- One of two uprights that hold a 22 kg robot above a table.
- Datum: the middle of its foot. The top plate's underside lies 110 mm above the table. That plate is 15 mm thick and 245 mm deep, and the upright may run to its edges.
- The plate has two 11 mm holes for M10 x 30 bolts, 110 mm either way from the middle and 10 mm in from the plate's side edge. The table has holes in the same places, with M10 bolts from below.
- A 6 mm steel cross plate meets the inner face at each end and ties the two uprights into a box.
- Loads: 75 N m of tilt from the arm; 1.1 kN m about the vertical when the arm hits its stop, or 1.7 kN sideways at each bolt.
- Indoors. 6,000 a year.

The upright has to take M10 threads in its top and bottom edges, and that sets its thickness. At 20 mm, an M10 thread leaves 5 mm of steel on each side. The holes are threaded 18 mm deep; the upper bolts use 15 mm, which is 1.5 diameters and ample in S235.

The 1.7 kN at each bolt is carried by friction. An M10 tightened to about 25 kN holds 0.15 x 25 = 3.75 kN.

The shape is a plain rectangle, 245 x 110 mm, laser-cut from plate. S235 welds readily to the cross plates. Welding pulls the box out of true, so the blank carries stock on both long edges. These are milled and tapped after welding, which makes table and top plate parallel and puts the threads where the bolts are. Powder coating follows, with the threads plugged and both milled edges masked. The upper bolts stretch by only about 0.05 mm at 25 kN, less than a coat is thick, so a coat that creeps in the joint would cost them much of their grip.

The model, in FreeCAD:

```python
"""Riser side, drawn lying on its inner face: x runs along the foot, y up (so FORWARD points down) and z outward. The middle of the foot is at (0, 0, 10)."""

import math
import FreeCAD as App
import Part
from FreeCAD import Vector

FORWARD = Vector(0, -1, 0)
BACK = Vector(0, 1, 0)
PITCH = {3: 0.5, 4: 0.7, 5: 0.8, 6: 1, 8: 1.25, 10: 1.5}  # ISO 261 coarse
TAP_DRILL = {3: 2.5, 4: 3.3, 5: 4.2, 6: 5, 8: 6.8, 10: 8.5}
DRILL_POINT = 140


def both(size, about=0):
    return (about - size, about + size)


def lean(length, angle):
    return length * math.tan(math.radians(angle))


RISER_DEPTH = 245
RISER_HEIGHT = 125
RISER_TOP, RISER_SIDE = 15, 20
RISER_WALL = RISER_HEIGHT - RISER_TOP
RISER_BOLT_Y = 110
RISER_SIDE_HOLES = [(10, [Vector(x, RISER_WALL, RISER_SIDE / 2) for x in both(RISER_BOLT_Y)], FORWARD, 18),
                    (10, [Vector(x, 0, RISER_SIDE / 2) for x in both(RISER_BOLT_Y)], BACK, 18)]  # for the table's bolts


def pilot_drill(thread, depth):
    """Diameter of the drill that comes first, and the depth of its full diameter."""
    return TAP_DRILL[thread], depth + 3 * PITCH[thread]


def drilled(shape, *sets):
    tools = []
    for thread, spots, way, thread_depth in sets:
        d, depth = pilot_drill(thread, thread_depth)
        point = lean(d / 2, 90 - DRILL_POINT / 2)
        for spot in spots:
            tools.append(Part.makeCylinder(thread / 2, thread_depth, spot, way))
            tools.append(Part.makeCylinder(d / 2, depth, spot, way))
            tools.append(Part.makeCone(d / 2, 0, point, spot + way * depth, way))
    for tool in tools:
        shape = shape.cut(tool)
    return shape.removeSplitter()


side = Part.makeBox(RISER_DEPTH, RISER_WALL, RISER_SIDE, Vector(-RISER_DEPTH / 2, 0, 0))
side = drilled(side, *RISER_SIDE_HOLES)

result = side
Part.show(result)
```
